Each half of a foam-board wing has a servo let into its underside, and the foam can't hold screws. Design the piece inside the wing that the servo is clamped to. We need 2,400 a year, half for each hand; the two sides are mirror images.

- It lies on the lower skin's inner face, between two ribs 89.5 mm apart. At least 12 mm is free above the skin.
- From the inboard rib, the clamp's two M3 screws are 39.75 mm out and 52.5 mm apart along the chord, equally about the servo's middle. They come from below, into pronged blind nuts with a 4.2 mm barrel.
- A lead socket of 6 mm (span) x 11 mm (chord), 13 mm tall, is held 75.75 mm from the same rib, on the servo's middle line. It passes through the 4.5 mm skin, with its mouth flush with the outer face, so 8.5 mm of it stands above the inner one.
- At stall the pushrod pulls with 42 N along the chord, 34 mm below the seat.

The pull tips the servo with 42 x 34 = 1,430 N mm. Over screws 52.5 mm apart that is 27 N on each, easy for a blind nut in plywood and too much for a nut in foam. So I use 3 mm birch plywood, which is also deep enough for the short nuts' barrels.

The plate is 89.5 mm long, so it touches both ribs and can be glued to them as well as to the skin. It is 66 mm wide, which takes in the screws with 6.75 mm to each edge. The nut holes are 4.5 mm, and a 6.3 x 11.3 mm window holds the socket. A 26 mm hole between the screws takes out material that carries little.

Everything is cut straight through by laser, and the outline is symmetrical about the servo's middle. Turned over, the same piece therefore fits the other wing.

The part in CadQuery (millimetres):

```python
"""Servo seat. Holds the clamp's two blind nuts, and the harness's socket.
Drawn as it lies in the right wing, from the middle of its underside: x outboard, y forward, z up. The inboard rib's face is at x = -44.75."""

import cadquery as cq

BOARD = 4.5
PLY = 3
PANEL_RIBS = (200, 325)
ROOT_RIB_X = 106
SERVO_CASE = (38, 40.5, 20)  # standard servo: height along the shaft, length, width
SEAT_SIZE = (PANEL_RIBS[0] - ROOT_RIB_X - BOARD, 66)  # from rib to rib
SEAT_X = (PANEL_RIBS[0] + ROOT_RIB_X) / 2
SADDLE = (10, 1.5)
SADDLE_X = 148
SADDLE_FOOT = 9
SADDLE_PITCH = SERVO_CASE[1] + 2 * SADDLE[1] + SADDLE_FOOT
SERVO_SOCKET = (6, 11, 13)
SERVO_SOCKET_X = 184
SLOT_PLAY = 0.3
MOUNT_BARREL = 4.2

seat = (
    cq.Workplane("XY")
    .box(*SEAT_SIZE, PLY, centered=(True, True, False))
    .edges("|Z")
    .fillet(5)
)
seat = seat.cut(
    cq.Workplane("XY")
    .center(SADDLE_X - SEAT_X, 0)
    .circle(13)
    .extrude(PLY)
)
seat = seat.cut(
    cq.Workplane("XY")
    .center(SADDLE_X - SEAT_X, 0)
    .pushPoints([(0, -SADDLE_PITCH / 2), (0, SADDLE_PITCH / 2)])
    .circle((MOUNT_BARREL + SLOT_PLAY) / 2)
    .extrude(PLY)
)
seat = seat.cut(
    cq.Workplane("XY")
    .center(SERVO_SOCKET_X - SEAT_X, 0)
    .rect(SERVO_SOCKET[0] + SLOT_PLAY, SERVO_SOCKET[1] + SLOT_PLAY)
    .extrude(PLY)
)

result = seat
```
